Rain must stay out of a drone's electronics bay, where a plastic canopy closes on a flat-topped shell.
- The canopy's outline is the datum: 160 x 215 mm, of arcs with radius 300 mm at the sides, 150 mm at the ends and 38 mm at the corners.
- Its rim presses from 2 mm outside that outline to 1.5 mm inside it.
- On the shell, an upright lip starts 3.5 mm inside the outline.
- Two clamps, at the middle of the long sides, hold the rim 2 mm above the shell. Between them only the canopy's own stiffness presses.
- The seal stays on the shell when the canopy comes off, and a crew can replace it.
- 150 a year.

With clamps at only two points, the seal must close under little force, so it is soft foam. Its cells must be closed: squeezed by only a third, open ones would soak up rain and pass it into the bay. Sheet 3 mm thick is squeezed to the 2 mm gap, a third of its height, which leaves some travel where the rim bows.

The ring follows the canopy's outline. It starts flush with the rim, 2 mm outside, and is 5 mm wide. That covers the whole pressing face and stops 0.5 mm short of the lip, so the foam lies flat.

It is laser-cut in one piece, 164 x 219 mm overall. A closed ring has no butt joint to leak, and cutting needs no die. Self-adhesive backing holds it to the shell and lets it be peeled off and renewed.

The part in CadQuery (millimetres):

```python
"""Canopy gasket."""

import math
import cadquery as cq

CANOPY_W = 160
CANOPY_L = 215
CANOPY_SIDE_R, CANOPY_END_R, CANOPY_CORNER_R = 300, 150, 38
CANOPY_FLANGE = 2
GASKET_T = 3
GASKET_W = 5


def canopy_plan(inset=0):
    """A barrel shape of four long arcs and four corner arcs."""
    side, end = cq.Vector(CANOPY_W / 2 - CANOPY_SIDE_R, 0), cq.Vector(0, CANOPY_L / 2 - CANOPY_END_R)  # centres of the long arcs
    to_side, to_end, apart = CANOPY_SIDE_R - CANOPY_CORNER_R, CANOPY_END_R - CANOPY_CORNER_R, (end - side).Length
    turn = math.acos((to_side**2 + apart**2 - to_end**2) / (2 * to_side * apart))
    angle = math.atan2(end.y - side.y, end.x - side.x) + turn
    corner = side + cq.Vector(math.cos(angle), math.sin(angle)) * to_side
    a, b = (corner + (corner - centre).normalized() * (CANOPY_CORNER_R - inset) for centre in (side, end))
    return (
        cq.Workplane("XY")
        .moveTo(a.x, -a.y)
        .radiusArc((a.x, a.y), inset - CANOPY_SIDE_R)
        .radiusArc((b.x, b.y), inset - CANOPY_CORNER_R)
        .radiusArc((-b.x, b.y), inset - CANOPY_END_R)
        .radiusArc((-a.x, a.y), inset - CANOPY_CORNER_R)
        .radiusArc((-a.x, -a.y), inset - CANOPY_SIDE_R)
        .radiusArc((-b.x, -b.y), inset - CANOPY_CORNER_R)
        .radiusArc((b.x, -b.y), inset - CANOPY_END_R)
        .radiusArc((a.x, -a.y), inset - CANOPY_CORNER_R)
        .close()
    )


opening = canopy_plan(GASKET_W - CANOPY_FLANGE).extrude(GASKET_T)

result = canopy_plan(-CANOPY_FLANGE).extrude(GASKET_T).cut(opening)
```
